Over the nose of a small quadcopter sits a satellite module that must see the sky. This piece carries it.

Requirements, in mm, with x forward, y left, z up from the craft's lowest point:
- The module is 18 x 18 and 4.8 thick, antenna face up. Underneath are a shield 1.8 deep and, on the right, a plug 2.9 deep with four wires, which must stay reachable. It weighs 6.7 g and pulls with 0.4 N in hard flight.
- The roof's top is at z 36. Four M2 screws go down through it into metal at (37.5, ±14) and (51.5, ±14), and may hold this piece too. Two other screws' heads, 3.5 across and 1.3 high, stand on the roof at (34.5, ±3.2) and need room.
- A 20-wide camera swings below, reaching z 38.5 ahead of x 45.
- A USB-C socket, 8.94 x 3.26, long side across, stands up to z 38.9 at (26.5, 0) and wants protection from side knocks.
- The module must come out for replacement.
- Outdoor use, 2,000 a year.

The camera decides the height: the module's top goes to z = 46.5, so that the shield's underside, at 39.9, stays above the swinging camera. The front wall is cut away below it for the same reason.

A 1 mm flange shares the roof's four screws, so the piece adds no fasteners. The pocket is 18.3 mm square, 0.15 mm loose a side. A claw over each corner stops the module from above and leaves most of the antenna uncovered. From below, four tongues 0.8 mm thick spring aside and catch under its edge with 0.65 mm barbs. With the housing unscrewed from the roof, pressing them back frees the module.

A window in the right wall gives access to the plug. Behind the housing, a collar 2.5 mm high backs up the USB socket with 0.3 mm all round.

The window and the gaps above the tongues lie across the pull of a simple mould, which couldn't release them. Sintered PA12 needs neither tool nor supports, and it bends without cracking.

The part in FreeCAD (millimetres):

```python
"""GPS housing."""

import math

import FreeCAD as App
import Part
from FreeCAD import Vector

M2_CLEAR = 2.2
CHIN_Z = 3.5
CHIN_T = 2
BOTTOM_T = 1.5
ARM_T = 3.5
MIDDLE_T = 2
POST_H = 22
TOP_T = 1.5
BOTTOM_Z = CHIN_Z + CHIN_T
ARM_Z = BOTTOM_Z + BOTTOM_T
MIDDLE_Z = ARM_Z + ARM_T
DECK_Z = MIDDLE_Z + MIDDLE_T
TOP_Z = DECK_Z + POST_H
ROOF_Z = TOP_Z + TOP_T
CAGE_SCREWS = [(37.5, 14), (51.5, 14)]
USB_X = 26.5
PRINT_GAP = 0.5
GPS_X, GPS_W, GPS_TOP, PATCH_H, GPS_BOARD_T = 41.2, 18, 46.5, 4, 0.8
FLANGE_T, CLAW_T, CLAW, COLLAR_H = 1, 0.9, 3.6, 2.5
GPS_FACET = [(33.8, 11.7, 0), (29.8, 8.6, 0), (30.6, 10.9, 5)]  # off each rear corner, above the roof
GPS_PLAY, TONGUE_T, TONGUE_H, TONGUE_ROOM, BARB, BARB_W = 0.3, 0.8, 2.2, 0.8, 0.65, 2
USB_W = 8.94
USB_T = 3.26


def outline(corners, z):
    """A closed polygon at height z; a corner's third number is its radius."""
    points = [Vector(corner[0], corner[1], z) for corner in corners]
    bends = []
    for i, (x, y, *radius) in enumerate(corners):
        point = points[i]
        if not radius:
            bends.append([point])
            continue
        back = (points[i - 1] - point).normalize()
        ahead = (points[(i + 1) % len(points)] - point).normalize()
        half_angle = back.getAngle(ahead) / 2
        reach = radius[0] / math.tan(half_angle)
        depth = radius[0] / math.sin(half_angle) - radius[0]
        middle = point + (back + ahead).normalize() * depth
        bends.append([point + back * reach, middle, point + ahead * reach])
    edges = []
    for i, bend in enumerate(bends):
        edges.append(Part.LineSegment(bends[i - 1][-1], bend[0]).toShape())
        if len(bend) == 3:
            edges.append(Part.Arc(*bend).toShape())
    return Part.Wire(edges)


def flipped(corners):
    return [(x, -y, *radius) for x, y, *radius in reversed(corners)]


def whole(half):
    """The left half of an outline with its mirror image."""
    return half + [corner for corner in flipped(half) if corner[1]]


def pairs(*places):
    return [(x, side * y) for x, y in places for side in (1, -1)]


def prism(wire, direction):
    return Part.Face(wire).extrude(direction)


pocket = GPS_W + GPS_PLAY
base = outline(whole([(29.8, 11.7, 0.8), (53.8, 11.7, 0.8)]), ROOF_Z)
rim = outline(whole([(GPS_X - 10, 10, 0.8), (GPS_X + 10.6, 10, 0.8)]), GPS_TOP + CLAW_T)
housing = Part.makeLoft([base, rim], True, True)
for side in (1, -1):
    a, b, c = [Vector(x, side * y, ROOF_Z + z) for x, y, z in GPS_FACET]
    normal = (b - a).cross(c - a) * side
    waste = Part.makeBox(60, 60, 20, Vector(-30, -30, 0))
    waste.Placement = App.Placement(a, App.Rotation(Vector(0, 0, 1), normal))
    housing = housing.cut(waste)

flange = prism(outline(whole([(34.7, 16.4, 2.4), (54.2, 16.4, 2.4)]), ROOF_Z), Vector(0, 0, FLANGE_T))
for x, y in pairs((sum(x for x, y in CAGE_SCREWS) / 2, CAGE_SCREWS[0][1])):
    window = outline([
        (x - 3.5, y - 1.1, 0.6),
        (x + 3.5, y - 1.1, 0.6),
        (x + 3.5, y + 1.1, 0.6),
        (x - 3.5, y + 1.1, 0.6),
    ], ROOF_Z)
    flange = flange.cut(prism(window, Vector(0, 0, FLANGE_T)))
housing = housing.fuse(flange).removeSplitter()

# collar round the USB socket
collar = prism(outline(whole([(23.4, 5.6, 1.5), (25.5, 7.4, 1.5), (31, 7.4)]), ROOF_Z), Vector(0, 0, COLLAR_H))
r = (USB_T + 0.6) / 2
end = (USB_W + 0.6) / 2
straight = end - r
right, left = USB_X + r, USB_X - r
slot = Part.Wire([
    Part.LineSegment(Vector(right, -straight, ROOF_Z), Vector(right, straight, ROOF_Z)).toShape(),
    Part.Arc(Vector(right, straight, ROOF_Z), Vector(USB_X, end, ROOF_Z), Vector(left, straight, ROOF_Z)).toShape(),
    Part.LineSegment(Vector(left, straight, ROOF_Z), Vector(left, -straight, ROOF_Z)).toShape(),
    Part.Arc(Vector(left, -straight, ROOF_Z), Vector(USB_X, -end, ROOF_Z), Vector(right, -straight, ROOF_Z)).toShape(),
])
collar = collar.cut(prism(slot, Vector(0, 0, COLLAR_H)))
housing = housing.fuse(collar).removeSplitter()

housing = housing.cut(Part.makeBox(pocket, pocket, GPS_TOP - ROOF_Z, Vector(GPS_X - pocket / 2, -pocket / 2, ROOF_Z)))

# the rim is cut down, leaving a claw over each corner
reach = pocket - CLAW + 1
diamond = outline([(GPS_X + reach, 0), (GPS_X, reach), (GPS_X - reach, 0), (GPS_X, -reach)], GPS_TOP - 0.3)
housing = housing.cut(prism(diamond, Vector(0, 0, 2)))

# clears the lens
lens = [(-10.6, ROOF_Z), (10.6, ROOF_Z), (8, 39.3), (-8, 39.3), (-10.6, ROOF_Z)]
housing = housing.cut(prism(Part.makePolygon([Vector(GPS_X + 5, y, z) for y, z in lens]), Vector(10, 0, 0)))

# window at the module's plug
housing = housing.cut(Part.makeBox(9, 4, 6, Vector(GPS_X + 0.5 - 4.5, -10.5 - 2, ROOF_Z + FLANGE_T)))

ledge = GPS_TOP - PATCH_H - GPS_BOARD_T - GPS_PLAY / 2
for way, room in ((1, TONGUE_T + TONGUE_ROOM), (-1, 3)):  # two tongues in front and two behind spring in under the module
    wall = GPS_X + way * pocket / 2
    housing = housing.cut(Part.makeBox(
        2 * room, pocket, TONGUE_H + 2 * PRINT_GAP,
        Vector(wall - room, -pocket / 2, ledge - TONGUE_H - PRINT_GAP),
    ))
    tongue = [(wall, ledge), (wall + way * TONGUE_T, ledge), (wall + way * TONGUE_T, ledge - TONGUE_H), (wall, ledge - TONGUE_H), (wall, ledge)]
    barb = [(wall, ledge), (wall - way * BARB, ledge), (wall - way * BARB, ledge - 0.4), (wall, ledge - TONGUE_H), (wall, ledge)]
    for side in (1, -1):
        for profile, length in ((tongue, (pocket - PRINT_GAP) / 2), (barb, BARB_W)):
            wire = Part.makePolygon([Vector(x, side * PRINT_GAP / 2, z) for x, z in profile])
            housing = housing.fuse(prism(wire, Vector(0, side * length, 0))).removeSplitter()

for x, y in pairs(*CAGE_SCREWS):
    housing = housing.cut(Part.makeCylinder(M2_CLEAR / 2, FLANGE_T, Vector(x, y, ROOF_Z)))

result = housing.removeSplitter()
Part.show(result)
```
